The robot's head pans on one servo and tilts on another. This piece sits on the first and carries the second, and turns 80° each way.

Heights are from the pan servo's output disc, which is 19 mm across and has four M2 threads, 3.5 mm deep, on a 13 mm circle. The chest's top is 6.5 mm up and has a 52 mm hole round the axis, which should be covered. Ahead of the axis the top slopes down at 25°, to 5 mm below the output disc at the hole's front edge. The tilt servo is 44 mm wide and 21.4 deep. Its underside is 19.5 mm up, and it has M2 threads in both sides, 24.5 up, 7 mm fore and aft. It gives 2 N m, and 2.5 N m at its peak.

A neck cover stands 18.5 mm up, with screws 25 mm fore and aft. Two thin cables rise just ahead of the pan axis. The head swings down to 36 mm up; stay below 32, and within 35 mm of the axis. 100 a year.

With a lip on the chest round the front of its hole, a turntable with a hub below and two lugs above meets all of this, and printing it in PA12 makes it one piece. 100 a year need no mould.

The hub is 21 mm thick and goes down through the chest's hole to the servo. The disc above it, 66 mm across, covers the hole from above and turns 1.5 mm over the chest's level part. Ahead of the axis the chest slopes away, and at the hole's front edge the disc alone would leave a gap of 13 mm, with the hole open from ahead. So the chest's designer is asked for a lip 2 mm thick round the front of the hole, which rises 11.5 mm from the front edge to the 6.5 mm level. The disc's underside is 8 mm up, so it turns 8 - 6.5 = 1.5 mm over the lip too. Four M2x8 screws sit in deep wells with 5 mm of nylon under their heads, so 3 mm enter the servo's 3.5 mm of thread.

The tilt servo stands between two lugs, each 3 mm thick, with 0.05 mm of play on either side. Printing holds the width between them only to about 0.3 mm, so they are filed or shimmed to the servo. Two screws per lug, 14 mm apart, take the tilting torque at its peak: 2.5 N m / (2 × 14 mm) = 89 N each.

A rim round the disc is interrupted at the lugs, so that a driver reaches their screws. A slot of 24 by 9 mm ahead of the hub brings the cables up. Pilot holes of 2.3 mm take the cover's tapping screws.

The model, in CadQuery:

```python
"""Neck base. The turntable on the pan servo, with two lugs for the tilt servo.

The pan axis is z, and ahead is -y. Heights count from the chest's underside: the pan servo's output disc is at z = 267.55.
"""

import cadquery as cq

CLEAR = {2: 2.4, 2.5: 2.9, 3: 3.4, 4: 4.5, 5: 5.5, 6: 6.6, 8: 9}
CHEST_H = 274
NECK_R = 33
SHELF_Z = 264
TILT_Z = 317
NECK_SCREWS = ((0, 25), (0, -25))
SERVO_L = 40
SERVO_CASE = 44
SERVO_OVER = 51.1
SERVO_NOSE = 10
HORN_HOLES = ((6.5, 0), (-6.5, 0), (0, 6.5), (0, -6.5))
SIDES = (1, -1)


def level(z):
    """A workplane square to the pan axis, at height z."""
    return cq.Workplane("XY", origin=(0, 0, z))


def holes(spots, d, a, b):
    """Upright rods from a to b, to cut away."""
    return level(a).pushPoints(spots).circle(d / 2).extrude(b - a)


HORN_Z = SHELF_Z + (SERVO_OVER - SERVO_CASE) / 2
NECK_FLOOR = TILT_Z + SERVO_NOSE - SERVO_L

base = (
    cq.Workplane("XZ")
    .moveTo(0, HORN_Z)
    .lineTo(10.5, HORN_Z)
    .lineTo(10.5, CHEST_H + 1.5)
    .lineTo(NECK_R, CHEST_H + 1.5)
    .lineTo(NECK_R, NECK_FLOOR + 4)
    .tangentArcPoint((NECK_R - 3, NECK_FLOOR + 7), relative=False)
    .lineTo(NECK_R - 3, NECK_FLOOR - 1)
    .lineTo(0, NECK_FLOOR - 1)
    .close()
    .revolve(360, (0, 0), (0, 1))
)
base = base.cut(level(NECK_FLOOR - 1).rect(80, 22).extrude(100))

lugs = (
    level(NECK_FLOOR - 1)
    .pushPoints([(s * (SERVO_CASE / 2 + 3.05 / 2), 0) for s in SIDES])
    .rect(2.95, 21)
    .extrude(11)
)
base = base.union(lugs)

lug_holes = (
    cq.Workplane("YZ")
    .pushPoints([(s * 7, TILT_Z - 25) for s in SIDES])
    .circle(CLEAR[2] / 2)
    .extrude(40, both=True)
)
base = (
    base.cut(lug_holes)
    .cut(holes(HORN_HOLES, CLEAR[2], HORN_Z, NECK_FLOOR))
    .cut(holes(HORN_HOLES, 4.4, HORN_Z + 5, NECK_FLOOR))
    .cut(level(HORN_Z).center(0, -15.5).slot2D(24, 9).extrude(NECK_FLOOR - HORN_Z))
    .cut(holes(NECK_SCREWS, 2.3, NECK_FLOOR - 9.5, NECK_FLOOR))
)

result = base
```
